- Holds one bought swivel caster over a notch in a robot's base plate.
- Datum: the caster's swivel axis and the floor.
- Caster: 70 mm high overall, 60 mm square plate, M6 holes on a 45 mm square. Its wheel sweeps a 46 mm radius.
- Base plate: top face 24 mm above the floor, tapped M4 at ±73 and ±18 mm.
- A battery shelf lies on top. Four of its M6 studs pass down into the caster's plate.
- Load: up to 400 N upward, the caster's full rating.
- Mopped, greasy floors.
- 800 a year.

The caster's plate sits 46 mm above the base plate, and the wheel must swing freely between the supports. A top hat does both: laser-cut from 4 mm S235, bent four times and zinc-plated.

Its legs stand 104 mm apart inside, 6 mm clear of the wheel's sweep on each side. The top's underside is at 70 mm, where the caster's plate bolts up. The bracket is 60 mm deep, as deep as that plate.

Taking 400 N in the middle of a 108 mm span gives 10.8 N m. The section there, 60 x 4 mm, has 160 mm³, so the stress is 68 MPa, well under the steel's 235.

The feet have 5.5 mm holes for M4 screws. That takes up the spread of four bends, which closer holes would not.

The part in OpenSCAD (millimetres):

```openscad
// Caster bracket.

$fn = 96;

PLATE_T = 4;
BEND_R = 4;
CHASSIS_Z = 20;
CASTER_H = 70;
CASTER_PLATE = 60;
CASTER_PITCH = 45;
CASTER_ROOM = 100;
CASTER_FOOT_X = 73;
CASTER_FOOT_Y = 18;
CLEAR_M4 = 4.5;
CLEAR_M6 = 6.6;
CHASSIS_TOP = CHASSIS_Z + PLATE_T;
SIDES = [1, -1];  // left, right
eps = 0.01;

function corners(w, h) = [for (i = SIDES, j = SIDES) [i * w / 2, j * h / 2]];

function reversed(points) = [for (i = [len(points) - 1 : -1 : 0]) points[i]];

// An outline from its half on the plus side.
function mirrored(half) = concat([for (p = reversed(half)) [-p[0], p[1]]], half);

function arc(centre, r, from, to) =
    let (steps = $fn / 4)
    [for (i = [0 : steps])
        let (a = from + (to - from) * i / steps)
        centre + r * [cos(a), sin(a)]];

// A round hole upwards from the point at.
module drill(at, d, depth) {
    translate([at[0], at[1], at[2] - eps])
        cylinder(d = d, h = depth + 2 * eps);
}

// The section of the sheet, bent at the inside radius BEND_R.
module section() {
    x = CASTER_ROOM / 2 + 2;  // inner face of the upright
    outer_r = BEND_R + PLATE_T;
    foot_end = CASTER_FOOT_X + 9;
    top_bend = [x - BEND_R, CASTER_H - BEND_R];
    foot_bend = [x + PLATE_T + BEND_R, CHASSIS_TOP + PLATE_T + BEND_R];

    upper = concat(
        arc(top_bend, outer_r, 90, 0),
        arc(foot_bend, BEND_R, 180, 270),
        [[foot_end, CHASSIS_TOP + PLATE_T]]
    );
    lower = concat(
        arc(top_bend, BEND_R, 90, 0),
        arc(foot_bend, outer_r, 180, 270),
        [[foot_end, CHASSIS_TOP]]
    );
    polygon(concat(mirrored(upper), reversed(mirrored(lower))));
}

difference() {
    rotate([90, 0, 0])
        linear_extrude(height = CASTER_PLATE, center = true)
            section();
    for (p = corners(CASTER_PITCH, CASTER_PITCH))
        drill([p[0], p[1], CASTER_H], CLEAR_M6, PLATE_T);
    for (p = corners(2 * CASTER_FOOT_X, 2 * CASTER_FOOT_Y))
        drill([p[0], p[1], CHASSIS_TOP], CLEAR_M4 + 1, PLATE_T);
}
```
